One end of a hydraulic valve body has to be closed, and the closure also backs up the return spring. Depths are measured into the body from its flat end face.

- The body has a seal seat 20.3 across down to 3.4, then an M19 x 1 thread to 10, then a shoulder at 11.
- The seal is a 15.54 x 2.62 O-ring.
- A washer 1 thick, reaching 7.3 from the axis, rests on the shoulder and moves 2 mm outward at each shift.
- The spring on it is 9 across. It must be 12 long at rest and 10 when shifted.
- Oil pressure reaches 157 bar over the whole seal.
- It must come out with a spanner, so that the spool can be serviced.
- The outside gets splashed with coolant.
- Needed: 20,000 a year.

At 157 bar the oil pushes on the 20.3 mm seal seat with 324 mm² × 15.7 MPa = 5.1 kN. About 4.9 mm of M19 x 1 thread engages. Counting half of that cylinder as metal, the shear is 35 MPa, which free-cutting steel carries easily. The plug is turned from 24 mm hexagon bar, so the spanner flats come with the stock, and it is zinc plated against the coolant.

The hexagon seats on the body's end face and fixes the spring's length. A 9.6 mm pocket guides the 9 mm spring, and its floor lies 2 mm outside that face, which gives 12 mm of spring at rest. The 5.5 mm head leaves 3.5 mm of floor.

The spigot is 9 long, and the moving washer comes out to a depth of 8. A counterbore 15.4 across and 1.5 deep therefore makes room and leaves 0.5 mm clear. The 16.2 neck squeezes the O-ring by 22%.

The model, in build123d:

```python
"""End plug. z runs outward from the body's end face, so a depth into the body is a negative z."""

from math import radians, tan
from build123d import *

UP = (Align.CENTER, Align.CENTER, Align.MIN)
SIDES = (-1, 1)
BODY_L = 70
END = BODY_L / 2
ISO_BOLTS = [(0, 0), (40.5, -0.75), (40.5, 31.75), (0, 31)]
ISO_PORTS = {"P": (21.5, 25.9), "A": (12.7, 15.5), "B": (30.2, 15.5), "T": (21.5, 5.1)}
MID_X, MID_Y = ISO_BOLTS[1][0] / 2, ISO_BOLTS[3][1] / 2
PORTS = {name: (x - MID_X, MID_Y - y) for name, (x, y) in ISO_PORTS.items()}
CENTRE = PORTS["P"][0]  # port P's place along the body; the shoulders at its two ends lie symmetric about it
SEAT = 22.75
END_THREAD = 19
SEAL_DEEP = 3.4
NECK_D = 16.2
STAR_T = 1
SPRING_L = 12
SPIGOT_L, HEX_AF, POCKET_D, EDGE = 9, 24, 9.6, 0.5
POLE_SEAT, PLUG_SEAT = [SEAT + s * CENTRE - END for s in SIDES]
POLE_POCKET, PLUG_POCKET = [seat + STAR_T + SPRING_L for seat in (POLE_SEAT, PLUG_SEAT)]
PLUG_HEAD, PLUG_BORE, PLUG_BORE_DEEP = 5.5, 15.4, 1.5
SPIGOT = [(END_THREAD - 3 * EDGE, -SPIGOT_L), (END_THREAD, 1.5 * EDGE - SPIGOT_L), (END_THREAD, -SEAL_DEEP), (NECK_D, -SEAL_DEEP), (NECK_D, 0)]


def section(points):
    """The half section of a round piece about z, from (diameter, z) points."""
    with BuildSketch(Plane.XZ) as half:
        Polygon(*[(d / 2, z) for d, z in points], align=None)
    return half.sketch


def hexagon_spigot(hexagon):
    """The thread, the O-ring's neck and the hexagon."""
    with BuildPart() as spigot:
        with BuildSketch():
            RegularPolygon(HEX_AF / 2, 6, major_radius=False)
        extrude(amount=hexagon)
        revolve(section([(0, -SPIGOT_L), *SPIGOT, (0, 0)]), Axis.Z)
    return spigot.part


with BuildPart() as plug:
    add(hexagon_spigot(PLUG_HEAD))
    revolve(section([(HEX_AF, PLUG_HEAD), (HEX_AF + 8, PLUG_HEAD - 4 * tan(radians(30))), (HEX_AF + 8, PLUG_HEAD)]), Axis.Z, mode=Mode.SUBTRACT)
    with Locations((0, 0, -SPIGOT_L)):
        Cylinder(POCKET_D / 2, SPIGOT_L + PLUG_POCKET, align=UP, mode=Mode.SUBTRACT)
        Cylinder(PLUG_BORE / 2, PLUG_BORE_DEEP, align=UP, mode=Mode.SUBTRACT)

result = plug.part
```
